Our filter press clamps with 2,590 N. A crossbeam takes the upward reaction and passes half, 1,295 N, down each side to the base. Design the right-hand upright; we build 40 machines a year.

Datum is the upright's outer rear lower corner. Two M6 bolts come up through the base's 15 mm wide side bar, 7.5 mm in from the outer face, 17 and 96 mm forward, and project 15 mm. The beam's underside is 251 mm up. Its two M8 bolts are 10 mm in, 26 and 76 mm forward, and also project 15 mm. The press axis is 61 mm forward.

A rear panel takes M4 screws 10 mm in, at 39 and 229 mm up. Side covers take M3 screws 7 mm forward, at 19 and 83 mm up.

A moving plate frame passes 25 mm in from the outer face, and the carriage bar under it 24 mm in. The upright stands indoors and is wiped with water and 70% ethanol.

The upright is a tension member loaded off its centre. I mill it from 20 mm 6061-T6 plate as a C, outer face first, and drill the edge holes in a jig.

The column is 69 mm deep, with its middle 34.5 mm forward, so the load acts 26.5 mm ahead of it. Bending gives 1,295 N x 26.5 mm / 15,870 mm³ = 2.2 MPa, and tension adds 1,295 N / 1,380 mm² = 0.9 MPa. Both are small for this alloy.

The foot runs 136 mm forward and the jaw 95 mm, so both pairs of bolts straddle the press axis. The front foot bolt then carries about 720 N. Cutting away the plate between foot and jaw saves about 0.7 kg.

The 20 mm thickness leaves 6 mm of metal on each side of the M8 threads and 5 mm to the moving frame, and 4 mm to its carriage bar. Inside corners have radii of 12 and 16 mm for a stout cutter. The jaw's outer front corner is bevelled 7 mm.

The part in build123d (millimetres):

```python
"""Right upright."""

from build123d import *

UP = (0, 0, 1)
DOWN = (0, 0, -1)
RIGHT = (1, 0, 0)
LEFT = (-1, 0, 0)
REAR = (0, 1, 0)
CUT = Mode.SUBTRACT
G18, UNF, UNC = 9.73, 6.35, 2.85  # threads G1/8, 1/4-28 and 4-40, which this part does not use
PITCH = {2.5: 0.45, 3: 0.5, 4: 0.7, 5: 0.5, 6: 1, 8: 1.25, 10: 1, 14: 1, 16: 1.5, 20: 1, G18: 0.907, UNF: 0.907, UNC: 0.635}
HALF = 126
BACK = 381
FOOT_H = 16
RIM_H = 50
RIM_T = 15
RIM_TOP = FOOT_H + RIM_H
RIM_X = HALF - RIM_T / 2
UPRIGHT_T, TOE_Y, COLUMN_Y, JAW_Y, JAW_Z, JAW_CHAMFER = 20, 245, 312, 286, 280, 7
BEAM_Z = 317
UPRIGHT_X = HALF - UPRIGHT_T / 2
FOOT_BOLTS = (285, 364)
BEAM_BOLTS = (305, 355)
COVER_SCREW_Y = 374
COVER_SCREWS = (149, 331)
CASE_SCREWS = (23, 85)
PANEL_SCREWS = (105, 295)


def at(point, way=UP, x=None):
    """A place whose z axis points along way."""
    return Plane(point, x_dir=x, z_dir=way).location


def on(points, z, way=UP):
    return [at((x, y, z), way) for x, y in points]


def rounds(steps, start=0, places=(Location(),), mode=Mode.ADD):
    """Cylinders end to end along z, each (diameter, length)."""
    for d, length in steps:
        with Locations(*[p * Pos(0, 0, start + length / 2) for p in places]):
            Cylinder(d / 2, length, mode=mode)
        start += length


def drill(places, d, depth):
    rounds([(d, depth)], -depth, places, CUT)


def core(m):
    return round((m - PITCH[m]) * 20) / 20


def tap(places, m, depth):
    """A blind thread over its deeper core hole."""
    drill(places, m, depth)
    drill(places, core(m), depth + 3 * PITCH[m])


def corners(points, close=False):
    """A line through points (u, v) or (u, v, radius)."""
    with BuildLine() as line:
        Polyline(*[p[:2] for p in points], close=close)
        for u, v, radius in (p for p in points if len(p) == 3):
            fillet(line.vertices().sort_by_distance((u, v))[0], radius)
    return line.wire()


def profile(points, plane=Plane.XY):
    with BuildSketch(plane) as s:
        make_face(corners(points, True).edges())
    return s.sketch


side = [(BACK, RIM_TOP), (BACK, BEAM_Z), (JAW_Y, BEAM_Z), (JAW_Y, JAW_Z + 6), (COLUMN_Y, JAW_Z - 2, 12),
        (COLUMN_Y, 106, 16), (TOE_Y, 95, 12), (TOE_Y, RIM_TOP)]
nose = [(HALF, JAW_Y), (HALF, JAW_Y + JAW_CHAMFER), (HALF - JAW_CHAMFER, JAW_Y)]
origin = Pos(-HALF, -BACK, -RIM_TOP)
with BuildPart() as p, Locations(origin):
    extrude(origin * profile(side, Plane.YZ.offset(HALF)), UPRIGHT_T, LEFT)
    extrude(origin * profile(nose, Plane.XY.offset(JAW_Z)), BEAM_Z - JAW_Z, UP, mode=CUT)
    tap(on([(RIM_X, y) for y in FOOT_BOLTS], RIM_TOP, DOWN), 6, 17)
    tap(on([(UPRIGHT_X, y) for y in BEAM_BOLTS], BEAM_Z), 8, 17.5)
    tap([at((UPRIGHT_X, BACK, z), REAR) for z in PANEL_SCREWS], 4, 10)
    tap([at((HALF, COVER_SCREW_Y, z), RIGHT) for z in (CASE_SCREWS[1], COVER_SCREWS[0])], 3, 7.5)

result = p.part
```
